- Carries a 195 °C hotplate on a plastic housing and keeps heat and spills out of it. Datum: plate axis on the housing's deck, z up, mm.
- Deck: curb 106.7 across, 6 high; keys 1.6 wide, 2.5 high, at radius 54 to 59, at 90, 210, 330°. 2.9 screws rise 12 above the deck at (±45, ±8).
- Plate: three ceramic spacers end at z 22.5, radius 43, at 30, 150, 270°, with M4 studs through them. Skirt: radius 67.5, lower edge z 26.
- Rotor: radius 25, z 19 to 27; it fans cooling air up from the housing.
- Passing down: the thermal switch's terminals, 13 × 6.3, at (0, 43); heater leads at (±27, 38); earth wire at radius 43, 213 to 243°; sensor wires at radius 47.5, 303°.
- Load: 100 N down, shared by the spacers.
- 20,000 a year.

Hot spacers rest on this part, so it is PPS with 40% glass, moulded in one piece.

A neck of 56 mm inner radius stands on the deck, outside the curb. Three slots in its foot fit over the keys with 0.3 mm of play, centre the part and drain the gap.

The floor is 2.5 mm thick. Each spacer brings 33 N at 12.7 mm inside the neck; over a strip 25 mm wide that is 16 MPa. A throat of 27 mm radius leaves the rotor 2 mm and lets it draw air up. The windows for wires and switch are kept small, so that little hot air turns back down.

Outside the neck a shoulder slopes down to 68.5 mm radius, 1 mm beyond the skirt, and leads drips to the deck. A collar 2.5 mm high keeps them from running inward.

The screw bosses are cored from above as well, to keep their walls even.

The model, in CadQuery:

```python
"""Heat barrier. Here the deck lies at z = 60, not at z = 0 as in the brief."""

import math
import cadquery as cq


def polar(r, angle):
    return r * math.cos(math.radians(angle)), r * math.sin(math.radians(angle))


def both_sides(*points):
    return [(side * x, y) for x, y in points for side in (-1, 1)]


WALL = 2.5
DRAFT = 1
DECK_Z = 60
KEY_ANGLES, KEY_L, KEY_W, KEY_H, KEY_PLAY = (90, 210, 330), 5, 1.6, 2.5, 0.3  # centre the barrier
BOSS_D = 6.4
CLEAR_D = 3.4
PLATE_T = 0.8
PLATE_Z = 100
SPREADER_T = 3
HEATER_T = 1.5
HEATER_LEADS = both_sides((27, 38))
PAD_T = 3
CLAMP_T = 1
SPREADER_Z = PLATE_Z - PLATE_T - SPREADER_T
HEATER_Z = SPREADER_Z - HEATER_T
CLAMP_Z = HEATER_Z - PAD_T - CLAMP_T
RING_R = 43  # middle of the heater ring
STUDS = [polar(RING_R, angle) for angle in (30, 150, 270)]
EARTH_ANGLE = 213
SENSOR_ANGLE = 303
SENSOR_AT = polar(RING_R, SENSOR_ANGLE)
STUD_HOLE = 4.8
NUT_H = 3.2
LOCK_T = 0.5
SPACER_H = 4.5
CLAMP_NUT_Z = CLAMP_Z - LOCK_T - NUT_H
BARRIER_R, BAND_Z, BAND_R, SHOULDER_Z = 68.5, 71, 0.6, 78.5
FLOOR_Z = CLAMP_NUT_Z - SPACER_H
NECK_R, COLLAR_Z, THROAT_R = 56, 85, 27  # the rotor draws air up the throat and throws it out over the collar
SLOT_W, LEAD_SLOT, CUTOUT_WINDOW_D = 14, (64, 8), 20  # small, so that little hot air turns back down
DRIVE_SCREWS, BARRIER_PILOT_D, BARRIER_PILOT = both_sides((45, -8), (45, 8)), 2.5, 13.5


def deck_keys(play, high):
    """The keys on the deck; with play, their slots in the barrier's neck, which drain it too."""
    return (
        cq.Workplane("XY", origin=(0, 0, DECK_Z))
        .polarArray(NECK_R + 0.4, KEY_ANGLES[0], 360, len(KEY_ANGLES))
        .rect(KEY_L, KEY_W + play)
        .extrude(high, taper=DRAFT)
    )


def screw_cones(z, bottom_r, top_r, high):
    """A cone standing at height z on the axis of each drive screw."""
    cone = cq.Solid.makeCone(bottom_r, top_r, high)
    return (
        cq.Workplane("XY", origin=(0, 0, z))
        .pushPoints(DRIVE_SCREWS)
        .eachpoint(lambda loc: cone.moved(loc))
    )


def barrier_bores():
    """Cored down into the screw bosses, to keep their walls even."""
    depth = FLOOR_Z - DECK_Z - BARRIER_PILOT - 1.5
    return screw_cones(FLOOR_Z - depth, 1.5, 1.7, depth)


def earth_outline(z, width):
    """Outline at height z of the curved window for the earth lug."""
    inner, outer = RING_R - width / 2, RING_R + width / 2
    start, middle, end = EARTH_ANGLE, EARTH_ANGLE + 15, EARTH_ANGLE + 30
    (start_x, start_y), (end_x, end_y) = polar(RING_R, start), polar(RING_R, end)
    start_dx, start_dy = polar(width / 2, start - 90)
    end_dx, end_dy = polar(width / 2, end + 90)
    return (
        cq.Workplane("XY", origin=(0, 0, z))
        .moveTo(*polar(outer, start))
        .threePointArc(polar(outer, middle), polar(outer, end))
        .threePointArc((end_x + end_dx, end_y + end_dy), polar(inner, end))
        .threePointArc(polar(inner, middle), polar(inner, start))
        .threePointArc((start_x + start_dx, start_y + start_dy), polar(outer, start))
        .close()
        .val()
    )


def barrier_windows():
    """Windows for cut-out and heater leads, earth lug and sensor."""
    depth = WALL + 1  # runs out below the floor
    earth_window = cq.Solid.makeLoft(
        [
            earth_outline(FLOOR_Z, SLOT_W),
            earth_outline(FLOOR_Z - depth, SLOT_W - 2 * depth * math.tan(math.radians(1))),
        ],
        True,
    )
    return (
        cq.Workplane("XY", origin=(0, 0, FLOOR_Z))
        .pushPoints([(0, RING_R)])
        .circle(CUTOUT_WINDOW_D / 2)
        .extrude(-depth, taper=1)
        .pushPoints([(0, HEATER_LEADS[0][1])])
        .slot2D(*LEAD_SLOT)
        .extrude(-depth, taper=1)
        .pushPoints([SENSOR_AT])
        .circle(SLOT_W / 2)
        .extrude(-depth, taper=1)
        .pushPoints(STUDS)
        .circle(STUD_HOLE / 2 + 0.1)
        .extrude(-depth, taper=1)
        .union(cq.Workplane(obj=earth_window))
    )


under = FLOOR_Z - WALL
barrier = (
    cq.Workplane("XZ")
    .polyline([
        (BARRIER_R, BAND_Z), (BARRIER_R - 0.2, SHOULDER_Z), (NECK_R + 2.8, FLOOR_Z),  # band and drip shoulder
        (NECK_R + 2.6, COLLAR_Z), (NECK_R + 0.8, COLLAR_Z), (NECK_R + 0.6, FLOOR_Z),  # collar inside the plate's skirt
        (THROAT_R + 0.1, FLOOR_Z), (THROAT_R, under),  # throat round the rotor
        (NECK_R - 0.3, under), (NECK_R, DECK_Z), (NECK_R + 2, DECK_Z), (NECK_R + 2.3, under),  # neck
        (BARRIER_R - WALL, SHOULDER_Z - 1.6), (BARRIER_R - WALL + 0.2, BAND_Z),
    ])
    .close()
    .revolve(360, (0, 0, 0), (0, 1, 0))
    .edges("%CIRCLE")
    .filter(lambda e: e.radius() > BARRIER_R - 0.5)
    .fillet(BAND_R)
)
barrier = (
    barrier
    .union(screw_cones(DECK_Z, BOSS_D / 2, BOSS_D / 2 + 0.3, under - DECK_Z))
    .cut(screw_cones(DECK_Z, BARRIER_PILOT_D / 2, BARRIER_PILOT_D / 2 - 0.05, BARRIER_PILOT))
    .cut(screw_cones(DECK_Z, CLEAR_D / 2, BARRIER_PILOT_D / 2 - 0.1, 0.6))
    .cut(barrier_bores())
    .cut(deck_keys(KEY_PLAY, KEY_H + 2))
    .cut(barrier_windows())
)

result = barrier
```
